Each end of a walking robot's leg needs a piece that joins the foot to two racks and a guide rail, and that passes a 48 x 58 mm housing mouth. From the centre of its inner end, with z toward the foot, the racks butt at z 0 with M2 threads at x 16.5, y ±24 and 2.2 mm wide tenons from x 10.35; the rail, 7 mm wide and 55 mm long with M2 holes at 15 mm pitch, lies on y -20.5, and its carriage must not run off the inner end; the foot sits on z 57 with M3 screws at x ±10 and sockets 7.7 mm wide and 2 mm deep. The first 27 mm never leave the housing, the drive can push with 122 N, a landing brings 22 N, mass counts, and we make twenty a year.

Low mass and a stiff path from foot to racks suggest a thin box: 41 x 43 x 57 mm in ABS with 0.9 mm walls, printed on its floor. The floor is cut down to a rim and two diagonals, which keep the box square. Windows lighten the walls up to z 25, within the part that stays hidden, and their gabled heads print without support.

The rail lies in a 1 mm deep channel, backed by a 6 mm wide spine for three inserts. A 3 mm lip at the inner end keeps the carriage on, with 0.5 mm between lip and rail. Two bosses carry 7.4 mm spigots for the foot's sockets, and webs tie them to the walls and the spine. The racks' pull arrives at two 4 mm thick ears on the +X side. Gussets up to z 22 lead it into the box, and notches take the tenons.

CAD program (CadQuery, mm):

```python
"""Slider. A box that stands on its floor, with the rail on its -Y face, the racks on its +X side and the foot on its open end."""

import math
import cadquery as cq

SEAT_PLAY = 0.2  # beside a bought part
LEAD_IN = 0.4
THIN_T, RIB_T = 0.9, 1.6  # two beads, and four
M2_CLEAR = 2.4
M2_INSERT = 3
M3_INSERT = 4
INSERT_HOLE_L = 5.5
SERVO_SIDE = 36
SERVO_FRONT = -22
SERVO_MID = SERVO_FRONT + SERVO_SIDE / 2
RAIL_W = 7
RAIL_PITCH = 15
FOOT_SCREW_PITCH = 20
SLIDER_W, SLIDER_D, SLIDER_L = 41, 43, 57
SLIDER_FLOOR, FLOOR_RIM, FLOOR_BRACE, FLOOR_BEAM = 1, 2.5, 2, 14
GABLE_HALF, SIDE_GABLE_HALF, GABLE_Z = 10, 18, (2, 25)  # windows in the part that never leaves the housing
CORNER_POST, SPINE_POST = 2.5, 5.5  # what the wider windows leave, on the side without racks
CHANNEL_DEPTH = 1
SPINE_W, SPINE_T, LIP_H = 6, 3.4, 3
RAIL_SCREWS = [n * RAIL_PITCH for n in (-1.5, 0.5, 1.5)]  # from the rail's middle; the hole left out never leaves the housing
SPIGOT_D, SPIGOT_H, BOSS_L, BOSS_CONE_L = 7.4, 2, 6.5, 3.5
EAR_T, EAR_X, EAR_Y, GUSSET_L = 4, 9, 27, 22
WEB_H, WEB_TOP_W, BRIDGE_L = 8, 6.5, 9
RAIL_SEAT = SLIDER_D / 2 - CHANNEL_DEPTH
RAIL_MID = (SLIDER_FLOOR + SLIDER_L) / 2  # the rail's cut ends stay clear of lip and foot
MODULE = 1.75
PINION_TEETH = 14
PROFILE_SHIFT = 0.3 * MODULE  # against undercut
PITCH_R = MODULE * PINION_TEETH / 2
RACK_LINE = SERVO_MID + PITCH_R + PROFILE_SHIFT
RACK_ROOT = RACK_LINE + 0.9 * MODULE
TENON_W = 2.2
RACK_SCREW_X, RACK_SCREW_Y = 16.5, 24
UP = (True, True, False)


def prism(plane, points, start, end):
    """A polygon on the plane, drawn out along its normal from start to end."""
    return cq.Workplane(plane).workplane(offset=start).polyline(points).close().extrude(end - start)


half_w, half_d = SLIDER_W / 2, SLIDER_D / 2
boss_z = SLIDER_L + SPIGOT_H - BOSS_L

# between two gussets, of which the outer one goes on from the broad wall; a rack's tenon enters its notch
notch = RACK_ROOT + TENON_W + SEAT_PLAY
ear = prism("XZ", [(EAR_X, 0), (half_w, 0), (half_w, EAR_T), (EAR_X, EAR_T)], half_d, EAR_Y)
for start, end in ((notch, notch + THIN_T), (half_w - RIB_T, half_w)):
    ear = ear.union(prism("YZ", [(-half_d, EAR_T), (-EAR_Y, EAR_T), (-EAR_Y, EAR_T + 1), (-half_d, GUSSET_L)], start, end))
ear = ear.cut(prism("XZ", [(RACK_ROOT - SEAT_PLAY - LEAD_IN, 0), (notch + LEAD_IN, 0), (notch, LEAD_IN), (notch, EAR_T), (RACK_ROOT - SEAT_PLAY, EAR_T), (RACK_ROOT - SEAT_PLAY, LEAD_IN)], half_d, EAR_Y))
ear = ear.cut(cq.Workplane(origin=(RACK_SCREW_X, -RACK_SCREW_Y, 0)).circle(M2_CLEAR / 2).extrude(EAR_T))
ear = ear.union(ear.mirror("XZ"))

slider = (
    cq.Workplane()
    .box(SLIDER_W, SLIDER_D, SLIDER_L, centered=UP)
    .cut(cq.Workplane(origin=(0, 0, SLIDER_FLOOR)).box(SLIDER_W - 2 * THIN_T, SLIDER_D - 2 * THIN_T, SLIDER_L, centered=UP))
)

# the floor is a rim and two diagonals, which keep the box square
openings = cq.Sketch().rect(SLIDER_W - 2 * FLOOR_RIM, SLIDER_D - 2 * FLOOR_RIM)
for way in (1, -1):
    openings = openings.rect(2 * SLIDER_D, FLOOR_BRACE, angle=way * math.degrees(math.atan2(half_d, half_w)), mode="s")
# behind the spine the rim is a deep beam, against the twist that the pinion's side force gives the box
openings = openings.polygon([(-half_w, -half_d), (half_w, -half_d), (0, FLOOR_BEAM - half_d), (-half_w, -half_d)], mode="s")
slider = slider.cut(cq.Workplane().placeSketch(openings).extrude(SLIDER_FLOOR))

sill, top = GABLE_Z
slider = slider.cut(prism("YZ", [(-SIDE_GABLE_HALF, sill), (SIDE_GABLE_HALF, sill), (0, top)], 0, half_w))
post = CORNER_POST - half_w
slider = slider.cut(prism("XZ", [(post, sill), (GABLE_HALF, sill), (0, top), (post, top + post)], 0, -half_d))
for plane, left, right, wall in (("YZ", CORNER_POST - half_d, half_d - CORNER_POST, -half_w), ("XZ", post, -SPINE_POST, half_d)):
    eaves = top - (right - left) / 2
    slider = slider.cut(prism(plane, [(left, sill), (right, sill), (right, eaves), ((left + right) / 2, top), (left, eaves)], 0, wall))

# the rail's spine and channel, and the lip that keeps the carriage on
back = cq.Workplane(origin=(0, -half_d, 0))
slider = slider.union(back.box(RAIL_W + 2 * (SEAT_PLAY + THIN_T), CHANNEL_DEPTH + THIN_T, SLIDER_L, centered=(True, False, False), combine=False))
slider = slider.union(back.box(SPINE_W, CHANNEL_DEPTH + SPINE_T, SLIDER_L, centered=(True, False, False), combine=False))
flare = RAIL_W / 2 + SEAT_PLAY
slider = slider.cut(prism("XY", [(-flare, -RAIL_SEAT), (flare, -RAIL_SEAT), (flare, -half_d + LEAD_IN), (flare + LEAD_IN, -half_d), (-flare - LEAD_IN, -half_d), (-flare, -half_d + LEAD_IN)], 0, SLIDER_L))
slider = slider.union(cq.Workplane(origin=(0, -RAIL_SEAT - LIP_H, 0)).box(2 * EAR_X, LIP_H, SLIDER_FLOOR, centered=(True, False, False)))
heights = [RAIL_MID + along for along in RAIL_SCREWS]
slider = slider.cut(
    cq.Workplane("XZ", origin=(0, -RAIL_SEAT, 0))
    .pushPoints([(0, z) for z in heights])
    .circle(M2_INSERT / 2)
    .extrude(-SPINE_T)
)
low, high = heights[0] + SPINE_W / 2, heights[1] - SPINE_W / 2  # between the inner two screws the rail is stiff enough
slider = slider.cut(prism("YZ", [(THIN_T - RAIL_SEAT, low), (SPINE_T - RAIL_SEAT, low), (SPINE_T - RAIL_SEAT, high), (THIN_T - RAIL_SEAT, high - SPINE_T + THIN_T)], -SPINE_W / 2, SPINE_W / 2))

# two bosses, whose spigots locate the foot, in a web from wall to wall
wall, boss, key, under = half_w - THIN_T, FOOT_SCREW_PITCH / 2, BRIDGE_L / 2, SLIDER_L - WEB_H
for way in (1, -1):
    slider = slider.union(prism("XZ", [(0, SLIDER_L), (0, under), (way * key, under), (way * boss, under + key - boss), (way * boss, SLIDER_L)], -THIN_T / 2, THIN_T / 2))
    slider = slider.union(prism("XZ", [(way * boss, SLIDER_L), (way * boss, under + key - boss), (way * wall, under + key - wall), (way * wall, SLIDER_L)], -RIB_T / 2, RIB_T / 2))
    slider = slider.union(prism("YZ", [(-WEB_TOP_W / 2, SLIDER_L), (0, SLIDER_L - WEB_TOP_W / 2), (WEB_TOP_W / 2, SLIDER_L)], way * boss, way * wall))
# a second web ties it to the spine, for the push along the ground
spine, under = SPINE_T - RAIL_SEAT, boss_z + RIB_T
slider = slider.union(prism("YZ", [(0, SLIDER_L), (0, under), (spine, under + spine), (spine, SLIDER_L)], -THIN_T / 2, THIN_T / 2))
for x in (-boss, boss):
    slider = slider.union(
        cq.Workplane("XZ", origin=(x, 0, boss_z))
        .polyline([(0, -BOSS_CONE_L), (THIN_T / 4, -BOSS_CONE_L), (SPIGOT_D / 2, 0), (SPIGOT_D / 2, BOSS_L), (0, BOSS_L)])
        .close()
        .revolve(360, (0, 0, 0), (0, 1, 0))
    )
slider = slider.faces(">Z").edges().chamfer(LEAD_IN)
slider = slider.cut(
    cq.Workplane(origin=(0, 0, SLIDER_L + SPIGOT_H))
    .rarray(FOOT_SCREW_PITCH, 1, 2, 1)
    .circle(M3_INSERT / 2)
    .extrude(-INSERT_HOLE_L)
)
slider = slider.union(ear)

result = slider
```
